Design the left aileron of a drone with a 2 m span. It swings 22 degrees up and 28 down.

Measure from the inboard end of the hinge line, y outboard along it, x aft, z up.

- Gap in the wing: 331.4 mm long. The wing's cut face stands 2.3 mm ahead of the hinge line.
- Wing section to continue: 14.6 mm thick at the hinge line inboard and 14.4 outboard, closing to a blunt 3.2 mm edge about 50 mm aft.
- Hinges at y 30, 165 and 300: nylon knuckles 3.6 mm across and 4.4 wide on the hinge line, with a 2.5 mm shank that reaches 14 mm aft.
- Control horn at y 72, glued in from below. Its foot covers x 3 to 22 and is 24 mm wide, with its top at z -0.5.

A stalled servo puts 0.4 N m through the horn. The aircraft flies outdoors in dry weather. 400 a year.

It must be light and match the wing's skins, so it is solid moulded foam, parted along the chord. The finished piece is 328.4 mm long, which leaves 1.5 mm free at each end.

Travel shapes the nose. A 3.2 mm flat stands 1.6 mm ahead of the hinge line, and both faces slope back from it by 28.8 degrees. At 28 degrees of travel the nose's corner reaches 2.16 mm ahead of the line, just short of the wing's face at 2.3 mm. Moulded foam varies by more than the 0.14 mm between them, so a nose that rubs at full travel is sanded back at assembly.

Notches 6 mm wide clear the hinge knuckles. The 2.6 mm holes for their shanks are drilled in a jig, because all three must lie on one line.

The horn's pocket is open below and 0.2 mm larger than the foot on every side. A stalled servo presses the foam under the foot with 6 x 400 / (24 x 19²) = 0.28 MPa at its edge. Polystyrene foam of 30 g/l yields at about 0.2 MPa, which is too little. So the aileron is moulded at 50 g/l, which bears over 0.3 MPa and adds about 3 g.

CAD program (build123d, mm):

```python
"""Aileron left. The origin is the inboard end of the hinge line, with x aft and z up; outboard is toward -y."""

from functools import cache
from math import cos, pi, sqrt
from build123d import *

LEFT, RIGHT = SIDES = (-1, 1)
PLAY = 0.2  # round whatever is glued into a moulding
ROOT_Y, ROOT_CHORD, PANEL_Y, PANEL_CHORD = 120, 321, 900, 248
WING_THICK, CAMBER, EDGE = 0.11, 0.03, 3.2  # EDGE: the trailing edges are blunt
WING_TIP = [(913, 0, 247, 0, 27, EDGE), (927, 1, 246, 0, 26.5, EDGE), (942, 5, 244, 1, 25, 3.4), (957, 15, 243, 3, 22, 3.6), (970, 34, 242, 6, 18, 4), (981, 66, 242, 11, 15, 4.6),
            (990, 110, 242, 17, 12, 5.2), (996, 158, 241, 24, 9, 6), (1000, 205, 240, 30, 7, 6.6)]
ROOT_GAP = 0.2
AILERON_Y, AILERON_CHORD = (490, 820), 50
TAIL_PANEL = [(30, 1040, 1241, 20), (280, 1105, 1248, 14)]
TAIL_TIP = [(298, 1112, 1249, 13), (312, 1123, 1249, 12), (323, 1141, 1250, 10), (330, 1165, 1250, 8), (334, 1195, 1250, 6)]
ELEVATOR_X = 1214
JOINER_D = 4
JOINER_HALF = 300
ELEVATOR_NOSE = 0.5
EYE_D, EYE_W, COLLAR_W, EYE_PLAY = 6.6, 5, 12, 0.5
FIN_PANEL = [(0, 0, 212, 21), (185, 156, 284, 13)]
FIN_TIP = [(205, 173, 292, 12), (221, 191, 299, 11), (233, 212, 304, 9), (242, 240, 308, 7), (247, 274, 310, 5)]
RUDDER_HINGE = [(184, 21), (263, 207)]
HINGE_GAP, NOSE, BEVEL, END_GAP = 2.3, 1.6, 0.55, 1.5
HINGE_L = 14
HINGE_HOLE = 2.6
HINGE_NOTCH = 2.5
ROD_L = 75
ROD_Y = 4.5
ARM = 16
HORN_FOOT = (3, 22, 12, -0.5)
SERVO = (-22, 7, -32, -5, 12)
SERVO_BAY = (-33, 18, -36, 6)
COVER_T = 1


def between(rows, x):
    """The row at x, on curves that pass through the given rows and never overshoot them."""
    rates = [[(v - u) / (b[0] - a[0]) for u, v in zip(a, b)] for a, b in zip(rows, rows[1:])]
    slopes = [rates[0], *([2 * p * q / (p + q) if p * q > 0 else 0 for p, q in zip(a, b)] for a, b in zip(rates, rates[1:])), rates[-1]]
    k = min(max(sum(row[0] <= x for row in rows) - 1, 0), len(rows) - 2)
    h = rows[k + 1][0] - rows[k][0]
    t = (x - rows[k][0]) / h
    return [(1 + 2 * t) * (1 - t) ** 2 * a + t * (1 - t) ** 2 * h * p + t * t * (3 - 2 * t) * b + t * t * (t - 1) * h * q
            for a, b, p, q in zip(rows[k], rows[k + 1], slopes[k], slopes[k + 1])]


def doubled(rows):
    """The rows, with one more half way between each two."""
    numbered = [(k, *row) for k, row in enumerate(rows)]
    return [between(numbered, k / 2)[1:] for k in range(2 * len(rows) - 1)]


def surface(f, chord, thick, camber=0.0, edge=EDGE):
    """Heights of an aerofoil's upper and lower skin at the fraction f of its chord (NACA four-digit, with a blunt trailing edge)."""
    half = 5 * thick * (0.2969 * sqrt(f) - 0.126 * f - 0.3516 * f**2 + 0.2843 * f**3 - 0.1036 * f**4) + f * edge / 2
    middle = camber * chord * (1 - ((f - 0.4) / (0.4 if f < 0.4 else 0.6)) ** 2)
    return middle + half, middle - half


def aerofoil(y, lead, trail, thick, camber=0.0, rise=0.0, above=1.0, below=1.0, edge=EDGE):
    """A section across y."""
    points = []
    for k in range(-12, 13):
        f = 1 - cos(k * pi / 24)
        upper, lower = surface(f, trail - lead, thick, camber, edge)
        points.append(Vector(lead + f * (trail - lead), y, rise + (upper * above if k < 0 else lower * below)))
    return Wire([Edge.make_spline(points, parameters=list(range(25))), Edge.make_line(points[-1], points[0])])


def wing_chord(y):
    return ROOT_CHORD + (PANEL_CHORD - ROOT_CHORD) * (y - ROOT_Y) / (PANEL_Y - ROOT_Y)


def wing_section(y):
    return aerofoil(y, 0, wing_chord(y), WING_THICK * wing_chord(y), CAMBER)


def wing_skin(x, y):
    """Heights of the wing's upper and lower skin."""
    return surface(x / wing_chord(y), wing_chord(y), WING_THICK * wing_chord(y), CAMBER)


def tail_skin(panel):
    """The same for the tailplane's or the fin's straight panel."""
    def skin(x, y):
        _, lead, trail, thick = between(panel, y)
        return surface((x - lead) / (trail - lead), trail - lead, thick)
    return skin


def panel_and_tip(root, end, tip):
    """A straight panel between two sections, and a tip that flows on from the second."""
    lofts = Solid.make_loft([root, end], ruled=True), Solid.make_loft([end, *tip])
    sides = [face for body in lofts for face in body.faces() if len(face.edges()) > 2]
    return Solid(Shell([*sides, Face(root), Face(tip[-1])])).fix()


@cache
def wing_body():
    rows = [(PANEL_Y, 0, PANEL_CHORD, 0, WING_THICK * PANEL_CHORD, EDGE), *WING_TIP]
    tip = [aerofoil(y, lead, trail, thick, CAMBER * thick / rows[0][4], rise, edge=edge) for y, lead, trail, rise, thick, edge in doubled(rows)[1:]]
    return panel_and_tip(wing_section(ROOT_Y + ROOT_GAP), wing_section(PANEL_Y), tip)


@cache
def tail_body():
    return panel_and_tip(*[aerofoil(*row) for row in TAIL_PANEL], [aerofoil(*row) for row in doubled([TAIL_PANEL[1], *TAIL_TIP])[1:]])


@cache
def fin_body():
    return panel_and_tip(*[aerofoil(*row) for row in FIN_PANEL], [aerofoil(*row) for row in doubled([FIN_PANEL[1], *FIN_TIP])[1:]])


def block(x0, x1, y0, y1, z0, z1):
    return Solid.make_box(x1 - x0, y1 - y0, z1 - z0, Plane((x0, y0, z0)))


def rod(d, start, end):
    way = Vector(end) - Vector(start)
    return Solid.make_cylinder(d / 2, way.length, Plane(start, z_dir=way))


def at(place, x=0, y=0, z=0):
    """A point of that frame."""
    return (place * Pos(x, y, z)).position


def way(place, x=0, y=0, z=0):
    """A direction of that frame."""
    return at(place, x, y, z) - place.position


def hinge_line(start, end, trail):
    """The frame of a hinge line, with x toward the trailing edge, and the line's length."""
    along = Vector(end) - Vector(start)
    up = (Vector(trail) - Vector(start)).cross(along)
    return Plane(start, along.cross(up), up).location, along.length


def under_skin(skin, x, y, x_dir=(1, 0, 0)):
    """A frame that lies flush in the lower skin."""
    point = lambda dx, dy: Vector(x + dx, y + dy, skin(x + dx, y + dy)[1])
    ahead = Vector(x_dir).normalized()
    along = point(15 * ahead.X, 15 * ahead.Y) - point(-15 * ahead.X, -15 * ahead.Y)
    return Plane(point(0, 0), along, along.cross(Vector(-ahead.Y, ahead.X, 0))).location


class Control:
    """The frames of one control surface and its servo, in the frame of the wing or fin that carries them."""

    def __init__(self, line, hinges, horn_y, skin):
        self.line, self.length = line
        self.hinges = [self.line * Pos(0, y, 0) for y in hinges]
        self.hinge_y, self.horn_y, self.horn = hinges, horn_y, self.line * Pos(0, horn_y, 0)
        # the servo lies flush under its cover, one rod's length ahead of the hinge; arm, rod and horn make a parallelogram
        shaft, depth = at(self.horn, -ROD_L, SERVO[3]), SERVO[4] / 2 + COVER_T
        drop = (self.horn.inverse() * Pos(shaft.X, shaft.Y, skin(shaft.X, shaft.Y)[1] + depth)).position.Z
        run = sqrt(ROD_L**2 - drop**2)
        self.arm = self.horn * Pos(-run, 0, drop)
        self.rod = self.arm * Pos(0, 0, -ARM) * Plane((0, 0, 0), (run, 0, -drop), (drop, 0, run)).location
        middle = at(self.arm, sum(SERVO_BAY[:2]) / 2, sum(SERVO_BAY[2:]) / 2)
        up = way(under_skin(skin, middle.X, middle.Y, way(self.line, 1)), z=1)
        ahead = way(self.line, y=1).cross(up)
        self.servo = Plane(self.arm.position, ahead, ahead.cross(way(self.line, y=1))).location
        self.ball = self.horn * Pos(0, ROD_Y, -ARM)


def aileron_point(y):
    x = wing_chord(y) - AILERON_CHORD
    return x, y, sum(wing_skin(x, y)) / 2


AILERON = Control(hinge_line(*map(aileron_point, AILERON_Y), (wing_chord(AILERON_Y[0]), AILERON_Y[0], 0)), (30, 165, 300), 72, wing_skin)
ELEVATOR = Control((Pos(ELEVATOR_X, 0, 0), TAIL_TIP[-1][0]), (72, 152, 285), 132, tail_skin(TAIL_PANEL))
RUDDER = Control(hinge_line(*[(*p, 0) for p in RUDDER_HINGE], (400, 0, 0)), (60, 120, 180), 18, tail_skin(FIN_PANEL))


def groove(place, d, y0, y1):
    """A round-bottomed groove along y, open toward -z."""
    with BuildPart() as cut:
        with BuildSketch(Plane.XZ.offset(-y0)):
            with Locations((0, -10)):
                SlotCenterToCenter(20, d, rotation=90)
        extrude(amount=y0 - y1)
    return cut.part.moved(place)


def hinge_holes(control, moving):
    """Drilled for the hinges' shanks: (mouth, direction, depth), in the fixed part's frame or about the hinge line."""
    if moving:
        return [] if control is ELEVATOR else [(Vector(HINGE_NOTCH, y, 0), Vector(1, 0, 0), HINGE_L + 0.5 - HINGE_NOTCH) for y in control.hinge_y]
    return [(at(hinge, -HINGE_GAP), way(hinge, -1), HINGE_L + 0.5 - HINGE_GAP) for hinge in control.hinges]


def drilled(holes, d=HINGE_HOLE):
    return [rod(d, mouth - along, mouth + along * depth) for mouth, along, depth in holes]


def eye_notches(side):
    """About the elevator's hinge line: room for the eyes and, on the right, for the horn's collar."""
    reach, widths = EYE_D / 2 + EYE_PLAY, [*((y, EYE_W) for y in ELEVATOR.hinge_y), *[(ELEVATOR.horn_y, COLLAR_W)] * (side == RIGHT)]
    return [block(-reach, reach, y - width / 2 - EYE_PLAY, y + width / 2 + EYE_PLAY, -15, 15) for y, width in widths]


@cache
def control_blank(control):
    """A control surface about its hinge line: cut from the body that carries it, with a bevelled nose and a notch at each hinge; the elevator's nose is square, behind its tube."""
    body = {AILERON: wing_body, ELEVATOR: tail_body, RUDDER: fin_body}[control]()
    end = control.length + 5 if control is ELEVATOR else control.length - END_GAP
    with BuildPart() as blank:
        with BuildSketch(Plane.XZ.offset(-END_GAP)):
            if control is ELEVATOR:
                Polygon((ELEVATOR_NOSE, -11.6), (70, -11.6), (70, 11.6), (ELEVATOR_NOSE, 11.6), align=None)
            else:
                Polygon((-NOSE, 1.6), (-NOSE, -1.6), (10 * BEVEL - NOSE, -11.6), (70, -11.6), (70, 11.6), (10 * BEVEL - NOSE, 11.6), align=None)
        extrude(amount=END_GAP - end)
        add(body.moved(control.line.inverse()), mode=Mode.INTERSECT)
        if control is not ELEVATOR:
            with Locations(*[(HINGE_NOTCH, y, 0) for y in control.hinge_y]):
                Box(10, 6, 30, align=(Align.MAX, Align.CENTER, Align.CENTER), mode=Mode.SUBTRACT)
    return blank.part


def control_cores(control, side):
    """Pocket for the horn's foot; in an elevator, the tube's seat and the eyes' notches."""
    x0, x1, half, z = HORN_FOOT
    horn = [block(0 if control is ELEVATOR else x0 - PLAY, x1 + PLAY, control.horn_y - half - PLAY, control.horn_y + half + PLAY, -15, z)]
    if control is ELEVATOR:
        return [groove(Location(), JOINER_D + PLAY / 2, 0, JOINER_HALF + 1), *eye_notches(side), *horn * (side == RIGHT)]
    return horn


side = LEFT
control = AILERON
side = side

with BuildPart() as flap:
    add(control_blank(control))
    add([*control_cores(control, side), *drilled(hinge_holes(control, moving=True))], mode=Mode.SUBTRACT)
    if side == LEFT:
        mirror(about=Plane.XZ, mode=Mode.REPLACE)

result = flap.part
```
